This central body of an indoor servo meets its covers at z 6.9 and 24.5 mm (z from the base, y from the middle), within 20.2 x 40.2 mm, and passes four 2 mm screws at x ±7.7, y ±17.7. At y -10.25 it holds a 16 mm motor (front face z 20, 5 mm boss, 4.1 mm pinion to z 24.4) and a 1.5 mm pin from z 26.8, whose gear is hollow (7.2 mm), rests at z 29 and has a 15.3 mm wheel from z 24.6; at y -1.25 another from z 20.1, under 25 N sideways, whose 15.1 mm wheel meets the pinion at z 22.8; at y 10 an output gear with a 5.26 bore from z 25.1, above an 11.4 mm potentiometer with a 4.4 collar, 3 mm shaft and a screw at y 2.3. A 17 x 18 board centred at y 8.1, with a 3.1 x 1.6 notch for the screw column in each corner at the output end, has its top at z 11; 200,000 a year.

The lower ends of the gear axes should come from one moulding, so a 1.1 mm deck carries both pins, the output post and the motor's pilot. PA6-GF30 is stiff enough for walls this thin, and the part is cored from both ends with 0.6 degrees of draft.

The motor and the upper pin share an axis. A tower rises over the pinion to hold that pin, and is cut flat on one side so that the pinion can reach its wheel and the wheel can drop past. Pin sockets are 0.015 mm under size for a press fit. The output post is 5.2 mm, which leaves 0.06 of play, and low ribs stiffen the deck beside it.

Below, a bore centres the potentiometer by its collar and a boss takes its screw, and four ledges stop the board 0.1 mm above its top face. The screw holes taper from both ends to a 2.1 mm waist, so neither core is long. A rim above the upper joint locates the cover.

The part in FreeCAD (millimetres):

```python
"""Middle case."""

import math

import FreeCAD as App
import Part
from FreeCAD import Vector

CASE_W, CASE_L, CORNER_R = 20.2, 40.2, 1.6
LOWER_SEAM_Z, UPPER_SEAM_Z, SEAM_R = 6.9, 24.5, 0.2
DRAFT = 0.6
WALL, RIB, INSIDE_R = 1.1, 1.0, 0.4
FIT = 0.05  # a side, between mouldings that locate each other
SLIP = 0.1  # on the diameter, in plain seats
PILOT_PLAY = 0.04  # on the diameter, where the motor and the potentiometer are centred
PIN_PRESS = 0.015
END_PLAY = 0.1  # at each thrust face
FACE_GAP = 0.6  # between wheels that overlap; end play and tilt take 0.4 of it at most
GAP = 0.2
LEAD_IN, SMALL_LEAD_IN = 0.3, 0.15
SCREW_X, SCREW_Y = 7.7, 17.7
SCREW_WAIST_D, SCREW_WAIST_Z = 2.1, 16.0  # the middle case's holes taper from both ends
PILOT_D = 1.75
COLUMN_R = 2.0
STAGE_1_FACE = 1.2
STAGE_2_MODULE, STAGE_2_WHEEL, STAGE_2_SHIFT = 0.3, 50, 0.5
STAGE_3_MODULE, STAGE_3_PINION, STAGE_3_WHEEL = 0.4, 10, 35
STAGE_4_MODULE, STAGE_4_PINION, STAGE_4_WHEEL = 0.5, 12, 33
AXIS_C = 10.0
AXIS_B = AXIS_C - STAGE_4_MODULE * (STAGE_4_PINION + STAGE_4_WHEEL) / 2
AXIS_A = AXIS_B - STAGE_3_MODULE * (STAGE_3_PINION + STAGE_3_WHEEL) / 2
PIN_D = 1.5
LONG_PIN_Z, SHORT_PIN_Z = 20.1, 26.8
PIN_GRIP_D = PIN_D - PIN_PRESS
PIN_BOSS_R = 1.7
GEAR_1_Z = 22.8
GEAR_2_Z = GEAR_1_Z + STAGE_1_FACE + FACE_GAP
GEAR_2_BORE_Z = 4.4
FLOOR = 1.2
LIP_DRAFT = 3
DECK_Z, DECK_UNDER_Z, DECK_RIB_H = 22.4, 21.3, 0.8
RIM_T, RIM_Z, RIM_GAP_W, RIM_GAP_L = 0.9, 25.5, 13.6, 6.0
BAY_START_Y, PARTITION_T = -5.2, 0.9
TOWER_R, TOWER_FLAT, TOWER_Z = 3.4, 1.4, GEAR_2_Z + GEAR_2_BORE_Z - END_PLAY  # the first gear drops past its flat
PINION_ROOM_R, PINION_ROOM_Z = 2.4, 25.6
POST_R, POST_FLAT, POST_Z = 4.0, 3.4, 25.0  # the deck's boss under the output gear
POST_JOURNAL_D, POST_JOURNAL_Z = 5.2, 28.6
POT_RING_H = 2.5
LEDGE_YS, LEDGE_X, LEDGE_W, LEDGE_T = (2.0, 12.5), 8.35, 1.5, 1.2
TAB_Z = 28.7
MOTOR_D = 16.0
MOTOR_Z = 20.0
MOTOR_EDGE_R = 1.0
MOTOR_BOSS_D = 5.0
MOTOR_BOSS_H = 1.5
POT_D, POT_H, POT_COLLAR_D, POT_COLLAR_H = 11.4, 5.0, 4.4, 2.4
POT_SHAFT_D = 3.0
POT_FLOAT = 0.1  # a side, round the potentiometer's shaft in the output post
POT_EAR_OFFSET, POT_EAR_R, POT_EAR_T = 7.7, 1.9, 0.8
POT_SCREW_Y = AXIS_C - POT_EAR_OFFSET
POT_BASE_Z = DECK_UNDER_Z - POT_H
BOARD_T = 1.0
BOARD_Z = 10.0
SLOPE = math.tan(math.radians(DRAFT))


def inset(z):
    """How far the draft has drawn the case's outside in at height z; it is widest at TAB_Z, in the top cover."""
    return abs(z - TAB_Z) * SLOPE


def outline_wire(corners, z, inward=0):
    """The outline at height z, drawn in by inward; its corners (x, y, radius) are square and run counter-clockwise."""
    bends = []
    for i, (x, y, radius) in enumerate(corners):
        corner = Vector(x, y, z)
        last, following = corners[i - 1], corners[(i + 1) % len(corners)]
        before = (Vector(last[0], last[1], z) - corner).normalize()
        after = (Vector(following[0], following[1], z) - corner).normalize()
        diagonal = before + after
        turn = 1 if before.cross(after).z < 0 else -1  # -1 at an inward corner
        corner = corner + diagonal * (turn * inward)
        if radius:
            radius -= turn * inward
        middle = corner + diagonal * (radius * (1 - math.sqrt(0.5)))
        bends.append((corner + before * radius, middle, corner + after * radius, radius))
    edges = []
    for i, (start, middle, end, radius) in enumerate(bends):
        edges.append(Part.LineSegment(bends[i - 1][2], start).toShape())
        if radius:
            edges.append(Part.Arc(start, middle, end).toShape())
    return Part.Wire(edges)


def round_end(prism, end, end_r):
    """Rounds the edge of the prism's face at z = end."""
    if not end_r:
        return prism
    edges = [e for e in prism.Edges if all(abs(v.Z - end) < 1e-5 for v in e.Vertexes)]
    return prism.makeFillet(end_r, edges)


def drafted(corners, start, end, angle=DRAFT, end_r=0):
    """A prism of the outline from z = start to z = end that narrows on its way; end_r rounds the edge of its far end."""
    inward = abs(end - start) * math.tan(math.radians(angle))
    prism = Part.makeLoft([outline_wire(corners, start), outline_wire(corners, end, inward)], True, True)
    return round_end(prism, end, end_r)


def drafted_disc(radius, start, end, end_r=0):
    height = abs(end - start)
    prism = Part.makeCone(radius, radius - height * SLOPE, height, Vector(0, 0, start), Vector(0, 0, end - start))
    return round_end(prism, end, end_r)


def drafted_flatted(radius, flat_y, start, end, end_r=0):
    """A drafted disc that is cut off beyond y = flat_y."""
    low, high = sorted((flat_y, -math.copysign(2 * radius, flat_y)))
    kept = drafted([(-2 * radius, low, 0), (2 * radius, low, 0), (2 * radius, high, 0), (-2 * radius, high, 0)], start, end)
    # The cone's seam is turned into the piece that is cut off
    cone = drafted_disc(radius, start, end).rotated(Vector(0, 0, 0), Vector(0, 0, 1), math.copysign(90, flat_y))
    return round_end(cone.common(kept), end, end_r)


def bore(diameter, start, end, lead_in=LEAD_IN):
    """A bore from its chamfered mouth at z = start to z = end."""
    radius, step = diameter / 2, math.copysign(lead_in, end - start)
    direction = Vector(0, 0, step)
    mouth = Part.makeCone(radius + lead_in, radius, lead_in, Vector(0, 0, start), direction)
    return mouth.fuse(Part.makeCylinder(radius, abs(end - start) - lead_in, Vector(0, 0, start + step), direction))


def oblong(x, y, corner_r=0):
    return [(x / 2, -y / 2, corner_r), (x / 2, y / 2, corner_r), (-x / 2, y / 2, corner_r), (-x / 2, -y / 2, corner_r)]


def case_outline(inward):
    return oblong(CASE_W - 2 * inward, CASE_L - 2 * inward, CORNER_R - inward)


def room_outline(inward, column_r=COLUMN_R, corner_r=INSIDE_R + GAP):
    """The inside of a case part, with a column for the screw in each corner."""
    half_w, half_l = CASE_W / 2 - inward, CASE_L / 2 - inward
    x, y = SCREW_X - column_r, SCREW_Y - column_r
    upper = [
        (half_w, y, corner_r), (x, y, column_r), (x, half_l, corner_r),
        (-x, half_l, corner_r), (-x, y, column_r), (-half_w, y, corner_r),
    ]
    return upper + [(-px, -py, r) for px, py, r in upper]


def board_bay(inward, pocket_r):
    """The board's bay in the middle case: its room, less the motor's end and the partition round the motor."""
    half_w = CASE_W / 2 - inward
    corners = room_outline(inward)[:6] + [(-half_w, BAY_START_Y, 0), (half_w, BAY_START_Y, 0)]
    height = DECK_UNDER_Z - LOWER_SEAM_Z
    partition_r = pocket_r + PARTITION_T
    partition = Part.makeCone(partition_r, partition_r + height * SLOPE, height, Vector(0, AXIS_A, LOWER_SEAM_Z))
    return round_end(drafted(corners, LOWER_SEAM_Z, DECK_UNDER_Z).cut(partition), DECK_UNDER_Z, INSIDE_R)


def tip_radius(module, count, shift):
    return module * (count / 2 + 1 + shift)


inner = inset(LOWER_SEAM_Z) + WALL
pocket_r = (MOTOR_D + SLIP) / 2 + (MOTOR_Z - LOWER_SEAM_Z) * SLOPE
rim_inward = inset(UPPER_SEAM_Z) + WALL + FIT
collar_top = DECK_UNDER_Z + POT_COLLAR_H + GAP
at_a, at_b, at_c = Vector(0, AXIS_A, 0), Vector(0, AXIS_B, 0), Vector(0, AXIS_C, 0)
at_pot_screw = Vector(0, POT_SCREW_Y, 0)

case = drafted(case_outline(inset(UPPER_SEAM_Z)), UPPER_SEAM_Z, LOWER_SEAM_Z, end_r=SEAM_R)
# The rim round the gear deck locates the top cover; it is open at the motor end for the second gear
case = case.fuse(drafted(room_outline(rim_inward, COLUMN_R + FIT), UPPER_SEAM_Z, RIM_Z, LIP_DRAFT)).removeSplitter()
case = case.cut(drafted(room_outline(rim_inward + RIM_T, COLUMN_R + FIT + RIM_T, 0), RIM_Z, DECK_Z))
rim_gap = drafted(oblong(RIM_GAP_W, RIM_GAP_L), RIM_Z, UPPER_SEAM_Z)
case = case.cut(rim_gap.translated(Vector(0, (RIM_GAP_L - CASE_L) / 2, 0)))
wheel_room_r = tip_radius(STAGE_2_MODULE, STAGE_2_WHEEL, -STAGE_2_SHIFT) + 2 * GAP
case = case.cut(drafted_disc(wheel_room_r, UPPER_SEAM_Z, DECK_Z).translated(at_a))
# Board bay and motor pocket
case = case.cut(board_bay(inner, pocket_r))
case = case.cut(drafted_disc(pocket_r, LOWER_SEAM_Z, DECK_UNDER_Z, INSIDE_R).translated(at_a)).removeSplitter()

# Under the deck: the motor's seat with three ribs, and the boss of the long pin, which follows the can's round edge
seat_h = DECK_UNDER_Z - MOTOR_Z
rib_l = (MOTOR_D + RIB) / 2
seat = Part.makeCylinder(TOWER_R, seat_h, Vector(0, AXIS_A, MOTOR_Z)).multiFuse([
    Part.makeBox(2 * rib_l, RIB, seat_h, Vector(-rib_l, AXIS_A - RIB / 2, MOTOR_Z)),
    Part.makeBox(RIB, rib_l, seat_h, Vector(-RIB / 2, AXIS_A - rib_l, MOTOR_Z)),
]).removeSplitter()
case = case.fuse(seat).removeSplitter()

boss_z = LONG_PIN_Z - FLOOR
r = PIN_BOSS_R
boss_outline = Part.Wire([
    Part.LineSegment(Vector(r, AXIS_B, boss_z), Vector(r, POT_SCREW_Y, boss_z)).toShape(),
    Part.Arc(Vector(r, POT_SCREW_Y, boss_z), Vector(0, POT_SCREW_Y + r, boss_z), Vector(-r, POT_SCREW_Y, boss_z)).toShape(),
    Part.LineSegment(Vector(-r, POT_SCREW_Y, boss_z), Vector(-r, AXIS_B, boss_z)).toShape(),
    Part.Arc(Vector(-r, AXIS_B, boss_z), Vector(0, AXIS_B - r, boss_z), Vector(r, AXIS_B, boss_z)).toShape(),
])
pin_boss = Part.Face(boss_outline).extrude(Vector(0, 0, DECK_UNDER_Z - boss_z))
pin_boss = pin_boss.cut(drafted_disc(pocket_r, LOWER_SEAM_Z, MOTOR_Z, MOTOR_EDGE_R - GAP).translated(at_a))
case = case.fuse(pin_boss).removeSplitter()

# The potentiometer's ring and screw boss, and the board's ledges
ring_base = Vector(0, AXIS_C, DECK_UNDER_Z - POT_RING_H)
pot_ring = Part.makeCylinder(POT_D / 2 + SLIP + RIB, POT_RING_H, ring_base)
pot_ring = pot_ring.cut(Part.makeCylinder(POT_D / 2 + SLIP, POT_RING_H, ring_base))
case = case.fuse(pot_ring).removeSplitter()
case = case.fuse(drafted_disc(POT_EAR_R, DECK_UNDER_Z, POT_BASE_Z + POT_EAR_T).translated(at_pot_screw)).removeSplitter()
ledge = drafted(oblong(LEDGE_W, LEDGE_T), DECK_UNDER_Z, BOARD_Z + BOARD_T + END_PLAY)
case = case.multiFuse([ledge.translated(Vector(side * LEDGE_X, y, 0)) for side in (1, -1) for y in LEDGE_YS]).removeSplitter()

# On the deck: motor tower, thrust faces, and the output post with its ribs
case = case.fuse(drafted_flatted(TOWER_R, TOWER_FLAT, DECK_Z, TOWER_Z, SMALL_LEAD_IN).translated(at_a))
case = case.fuse(Part.makeCylinder(PIN_BOSS_R, GEAR_1_Z - END_PLAY - DECK_Z, Vector(0, AXIS_B, DECK_Z)))
case = case.fuse(drafted_flatted(POST_R, -POST_FLAT, DECK_Z, POST_Z).translated(at_c))
journal = Part.makeCylinder(POST_JOURNAL_D / 2, POST_JOURNAL_Z - DECK_Z, Vector(0, AXIS_C, DECK_Z))
journal = journal.makeChamfer(LEAD_IN, [e for e in journal.Edges if abs(e.CenterOfMass.z - POST_JOURNAL_Z) < GAP])
case = case.fuse(journal).removeSplitter()
cross_l = CASE_W - 2 * rim_inward - RIM_T
end_l = CASE_L / 2 - AXIS_C - rim_inward - RIM_T / 2
deck_ribs = Part.makeBox(cross_l, RIB, DECK_RIB_H, Vector(-cross_l / 2, AXIS_C - RIB / 2, DECK_Z))
deck_ribs = deck_ribs.fuse(Part.makeBox(RIB, end_l, DECK_RIB_H, Vector(-RIB / 2, AXIS_C, DECK_Z))).removeSplitter()
case = case.fuse(deck_ribs).removeSplitter()

# Pilot for the motor's bearing boss, and room for its pinion, which stands out through the tower's flat
case = case.cut(bore(MOTOR_BOSS_D + PILOT_PLAY, MOTOR_Z, MOTOR_Z + MOTOR_BOSS_H + GAP).translated(at_a))
case = case.cut(drafted_disc(PINION_ROOM_R, MOTOR_Z, PINION_ROOM_Z).translated(at_a))
# Pin sockets, potentiometer bores and screw holes
case = case.cut(bore(PIN_GRIP_D, TOWER_Z, SHORT_PIN_Z, SMALL_LEAD_IN).translated(at_a))
case = case.cut(bore(PIN_GRIP_D, GEAR_1_Z - END_PLAY, LONG_PIN_Z).translated(at_b))
case = case.cut(bore(POT_COLLAR_D + PILOT_PLAY, DECK_UNDER_Z, collar_top).translated(at_c))
case = case.cut(bore(POT_SHAFT_D + 2 * POT_FLOAT, collar_top, POST_JOURNAL_Z).translated(at_c))
case = case.cut(bore(PILOT_D, POT_BASE_Z + POT_EAR_T, DECK_Z, SMALL_LEAD_IN).translated(at_pot_screw))
for x in (-SCREW_X, SCREW_X):
    for y in (-SCREW_Y, SCREW_Y):
        for mouth_z in (LOWER_SEAM_Z, UPPER_SEAM_Z):
            mouth_r = SCREW_WAIST_D / 2 + abs(mouth_z - SCREW_WAIST_Z) * SLOPE
            case = case.cut(drafted_disc(mouth_r, mouth_z, SCREW_WAIST_Z).translated(Vector(x, y, 0)))

result = case.removeSplitter()
Part.show(result)
```
